A spray head weighing 7.5 kg runs along a rail at up to 0.8 m/s. If its drive loses power at full speed, it must be caught before the end of the rail. This part holds two rubber buffers there. Datums: the rail's top face, the rail's middle and the plane from which the buffers stand out.

- Buffers: 12 mm across, each with an M3 stud 6 mm long. They sit 18 mm to each side of the middle, 6 mm above the rail, and meet the carriage's flat end.
- The rail is 44 mm wide and has two M4 threads, 18 mm to each side of the middle and 16 mm behind the buffers' plane.
- A belt runs in an open channel, below the rail's top face.
- The motor's rotor, still coupled through the belt, acts like another 1.5 kg. The buffers stop both in 5 mm: 580 N on average, with a peak of about 1160 N.
- One at each end of the rail, so 300 a year.

The energy is 9 × 0.8² / 2 = 2.9 J, and over 5 mm that makes the 580 N of the brief. A solid bar carries it with little trouble, so it is milled from 6061-T6 flat bar, 50 × 22 × 10 mm, and anodised.

Its flat underside bridges the belt's channel. The M3 threads for the buffers go 7 mm deep into the front face. The M4 clearance holes lie behind them on the same lines, and the 22 mm length leaves about 5 mm of metal between each drilled tip and the screw hole.

The peak force acts 6 mm above the rail and tries to tip the bar over its rear edge, 6 mm behind the screws. That adds 1160 × 6 / 6 = 1160 N, or 580 N to each M4 screw, well within its strength.

The part in OpenSCAD (millimetres):

```openscad
// Stop bar. Carries the buffers that catch the spray head before the end of the rail.
//
// The rail's top face is at z = 21 and its middle at y = 0; the buffers stand out from x = 0, toward -x.

$fn = 96;

M3 = 3;
M3_PITCH = 0.5;
M4_CLEAR = 4.5;  // ISO 273
PROFILE_TOP = 21;
BLOCK_W = 50;
BLOCK_TOP = 31;
BUFFERS = [[-18, 27], [18, 27]];  // y, z
STOP_L = 22;
STOP_SCREWS = [[16, -18], [16, 18]];  // x, y
eps = 0.01;


module block(x0, x1, y0, y1, z0, z1, r) {
    translate([x0, y0, z0])
        linear_extrude(z1 - z0)
            offset(r) offset(delta = -r)
                square([x1 - x0, y1 - y0]);
}


// A blind tapped hole from z = 0 up, with the tap drill running on past the thread.
module blind_tap(m, pitch, depth) {
    translate([0, 0, -eps]) {
        cylinder(d = m, h = depth + eps);
        cylinder(d = m - pitch, h = depth + 3 * pitch + eps);
    }
}


difference() {
    block(0, STOP_L, -BLOCK_W / 2, BLOCK_W / 2, PROFILE_TOP, BLOCK_TOP, 1);

    for (p = STOP_SCREWS)
        translate([p[0], p[1], PROFILE_TOP - eps])
            cylinder(d = M4_CLEAR, h = BLOCK_TOP - PROFILE_TOP + 2 * eps);

    for (p = BUFFERS)
        translate([0, p[0], p[1]])
            rotate([0, 90, 0])
                blind_tap(M3, M3_PITCH, 7);
}
```
